On top of a toy flywheel's shaft sits a piece with three jobs. A launcher drives it from above with 38 mN·m in one direction and must ride over it in the other. A 27-tooth wheel of module 0.5, shifted in by 0.3 module and 9.25 mm to the side, should turn it 2.7 times as fast in car use. And a second top, weighing 0.9 N, spins on it with a tip 3.3 mm across. With the shaft's step as datum, the shaft is 2 mm across and knurled above it and ends at 10 mm; the wheel's teeth lie from 0.1 to 1.6 mm and are in place first. The deck around it has an 8.2 mm hole and ends at 13 mm, and nothing may stand above it. The launcher's end is 7 mm across and can lift 1.8 mm. It works indoors, in 200,000 toys yearly.

A step-up of 2.7 from 27 teeth gives a pinion of 10. At so few teeth the roots are weak, so I shift the profile out by 0.3 module, which leaves 1.0 mm of material between root and bore. The teeth are 2.4 mm long, to cover the wheel's face, and chamfered at the lower end, because they slide into a wheel that is already there.

Above them is a body 7 mm across with three saw-tooth lugs, 1.2 mm high. Steep faces take the drive: 38 mN·m at 2.7 mm mean radius is 14 N over three lugs. Ramps of about 16° lift the launcher on its way back. The lugs end at 12.7 mm, 0.3 mm below the deck.

A 3.8 mm socket in the middle goes down to the shaft's end and keeps the second top's tip centred. The part is moulded in acetal, for low friction, and its bore grips the knurl over 7 mm.

The model, in build123d:

```python
"""Dog. It is also the flywheel's pinion. It takes the launcher's lugs, or in its socket the tip of a second top.

The origin is on the shaft's axis, at the floor under the toy; the shaft's step is at z = 47.5, and z points up to the launcher.
"""

from math import acos, cos, pi, radians, sin, tan
from build123d import *

DRAFT = 0.7
TIGHT = 0.03  # under a knurl
LEAD = 0.3  # chamfer that leads one piece into another
SIDES = (1, -1)
TIP_D = 3.4
PRESSURE, SHIFT, BACKLASH, DEDENDUM = radians(20), 0.3, 0.15, 1.25  # the last three in modules
SEAT_D = 2
SHAFT_TOP = 57.5
BELLY_MODULE = 0.5
FLY_TEETH = 10
DOG_D, DOG_Z, DOG_NECK, DOG_GRIP_TOP, DOG_TOP, SOCKET_HOLE = 7, 47.5, 49.9, 54.5, 60.2, TIP_D + 0.4
LUGS, LUG_H, LUG_LAND, LUG_GAP = 3, 1.2, 15, 0.5  # land and gap in degrees; the ramps rise at 16 degrees


def level(z):
    return Plane.XY.offset(z)


def pillar(d, root, tip, draft=DRAFT):
    """A round boss or cored hole, d across at its root, that narrows toward its tip."""
    way = Vector(tip) - Vector(root)
    plane = Plane(root, z_dir=way)
    if not draft:
        return Solid.make_cylinder(d / 2, way.length, plane)
    return Solid.make_cone(d / 2, d / 2 - way.length * tan(radians(draft)), way.length, plane)


def lead_in(d, mouth, way, size=LEAD):
    """The chamfer at the mouth of a bore that runs along way."""
    return Solid.make_cone(d / 2 + size, d / 2 - size, 2 * size, Plane(mouth, z_dir=way))


def involute(angle):
    return tan(angle) - angle


def tooth_points(teeth, module, shift):
    """Radius and half angle of a tooth at the foot, middle and tip of its involute flank."""
    base, tip = module * teeth / 2 * cos(PRESSURE), module * (teeth / 2 + 1 + shift)
    foot = max(base, root_radius(teeth, module, shift) + 0.6 * module)
    at_base = (pi / 2 + 2 * shift * tan(PRESSURE) - BACKLASH / 2) / teeth + involute(PRESSURE)
    return [(r, at_base - involute(acos(base / r))) for r in (foot, (foot + tip) / 2, tip)]


def root_radius(teeth, module, shift):
    return module * (teeth / 2 - DEDENDUM + shift)


def polar(radius, angle):
    return radius * cos(angle), radius * sin(angle)


def gear_outline(z, teeth, module, shift, turn=0):
    """A spur gear with fully rounded roots, and one tooth pointing turn degrees from +x."""
    flank, pitch = tooth_points(teeth, module, shift), 2 * pi / teeth
    (foot, foot_half), _, (tip, tip_half) = flank
    with BuildSketch(level(z)) as outline:
        with BuildLine():
            for middle in (radians(turn) + k * pitch for k in range(teeth)):
                for side in SIDES:
                    ThreePointArc(*(polar(r, middle + side * half) for r, half in flank))
                Line(polar(tip, middle - tip_half), polar(tip, middle + tip_half))
                ThreePointArc(polar(foot, middle + foot_half), polar(root_radius(teeth, module, shift), middle + pitch / 2), polar(foot, middle + pitch - foot_half))
        make_face()
    return outline.sketch


def saw_lugs():
    """Lugs that stand on z = 0 and whose steep faces look anticlockwise; they drive one way and ride over the other."""
    ramp = 360 / LUGS - 2 * LUG_LAND - 3 * LUG_GAP
    sections = [(0, LUG_H), *((LUG_LAND + ramp * k / 6, LUG_H * (1 - k / 6)) for k in range(7))]
    with BuildPart() as lug:
        add(Solid.make_loft([Rot(Z=-angle) * Wire.make_polygon([(1, 0, -1), (DOG_D, 0, -1), (DOG_D, 0, z), (1, 0, z)]) for angle, z in sections], ruled=True))
        add(pillar(DOG_D, (0, 0, 0), (0, 0, LUG_H + 1), 0), mode=Mode.INTERSECT)
        add(pillar(SOCKET_HOLE, (0, 0, 0), (0, 0, LUG_H + 1), 0), mode=Mode.SUBTRACT)
    return [Rot(Z=360 * k / LUGS) * lug.part for k in range(LUGS)]


floor, bore = DOG_TOP - LUG_H, SEAT_D - TIGHT
with BuildPart() as dog:
    extrude(gear_outline(DOG_Z, FLY_TEETH, BELLY_MODULE, SHIFT, 90), amount=DOG_NECK - DOG_Z, dir=(0, 0, 1))
    # The teeth are chamfered to slide into mesh
    add(pillar(BELLY_MODULE * (FLY_TEETH + 1), (0, 0, DOG_Z), (0, 0, DOG_NECK), -55), mode=Mode.INTERSECT)
    add(pillar(DOG_D, (0, 0, floor), (0, 0, DOG_NECK)))
    add([Pos(0, 0, floor) * lug for lug in saw_lugs()])
    add(pillar(SOCKET_HOLE, (0, 0, floor), (0, 0, SHAFT_TOP), 0), mode=Mode.SUBTRACT)
    add([pillar(bore, (0, 0, DOG_Z), (0, 0, DOG_GRIP_TOP), 0), lead_in(bore, (0, 0, DOG_Z), (0, 0, 1), 0.15)], mode=Mode.SUBTRACT)
    add(pillar(bore, (0, 0, DOG_GRIP_TOP), (0, 0, SHAFT_TOP), -DRAFT), mode=Mode.SUBTRACT)

result = dog.part
```
